- One of two treads on a rocker pedal; the rider's shoe pushes it down to change gear.
- Datum: the pivot axis, and the middle plane of the steel arm that carries the pad.
- The arm is 4 mm thick. Its flat top edge lies 15.5 mm above the pivot and ends 43 mm out, where the arm's corner rounds off with a 2 mm radius. The pad rests on it and stays on for life.
- Room: no nearer the pivot than 20 mm, no farther out than 72 mm, and within 30 mm to either side of the arm's plane.
- The shoe presses with up to 250 N, centred up to 60 mm out.
- The edges that face away from the gearbox and the pivot must not catch a shoe or cut a shin.
- Outdoors, in mud and rain.
- 50,000 a year of this hand.

A shoe needs area where the lever is long, so the pad widens from 16 mm near the pivot to about 27 mm farther out. It runs from 24 to 66 mm, inside the room given, and 19 mm of it rests on the arm.

The rest overhangs, and flat 2 mm sheet would be limp there. I turn down a lip along the outboard edge and the outer end, 7 mm high over all. It stiffens the overhang and gives the shoe a rounded edge of 4.5 mm radius in place of a sheared one. The lip runs the full width of the outer end, to 12 mm on the gearbox side of the arm's plane. If it stopped at 5 mm, the last 7 mm would be a sheared edge that can cut a shin. The lip's cut end faces the gearbox, but a sharp corner there could still catch a shin. So the outer corner of the cut edge is rounded to 0.5 mm, from one end of the lip round to the other, before the pad is welded on. The outer corner is drawn with a 15 mm radius, which the sheet follows without tearing.

DC01 suits both the pressing and the weld to the arm. Bare, it would rust in mud and rain, so the pedal is zinc-plated after welding. The blank is pressed in one direction. It is a soft steel, and a 250 N stamp centred 60 mm out bends the overhang with 250 × 17 = 4,250 N mm, so this load needs a test.

The model, in CadQuery:

```python
"""Front pad.

x runs outward from the pivot axis, and y from the arm's middle plane away from the gearbox.
z = 0 is the face under the shoe, 17.5 mm above the pivot; +z points down.
"""

import cadquery as cq

PAD_T = 2
LIP_H = 7

PAD_DISH = [(0, 2.7), (0, -35), (65.5, -35), (66, 21.5)]  # lip along the outboard edge and the outer end
PAD_DISH_R = 15  # corner between the outboard edge and the outer end
PAD_TRIM = [(24, 25), (24, -6.3), (58, -12), (70, -12), (70, 25)]  # leaves the lip on the whole outer end
EDGE_R = 0.5  # outer corner of the cut edge


def pad_dish(inset=0):
    """The pressed form, lip toward +z: the outside of the sheet, or with inset its inside."""
    outline = cq.Workplane("XY", origin=(0, 0, inset)).polyline(PAD_DISH).close()
    if inset:
        outline = outline.offset2D(-inset, "intersection")
    return (
        outline.extrude(LIP_H + 5 - inset)
        .edges("|Z").edges(">Y").fillet(PAD_DISH_R - inset)
        .faces("<Z").edges().fillet(2 * PAD_T + 0.5 - inset)
    )


trim = (
    cq.Workplane("XY")
    .polyline(PAD_TRIM).close()
    .extrude(LIP_H)
    .edges("|Z").edges(cq.selectors.NearestToPointSelector((24, -6.3, LIP_H / 2))).fillet(2)
    .edges("|Z").edges(cq.selectors.NearestToPointSelector((58, -12, LIP_H / 2))).fillet(8)
)

result = (
    pad_dish().cut(pad_dish(PAD_T)).intersect(trim)
    # picked at the lip's end; the rounding follows the cut edge to the lip's other end
    .edges(cq.selectors.NearestToPointSelector((66, -12, LIP_H - 1))).fillet(EDGE_R)
)
```
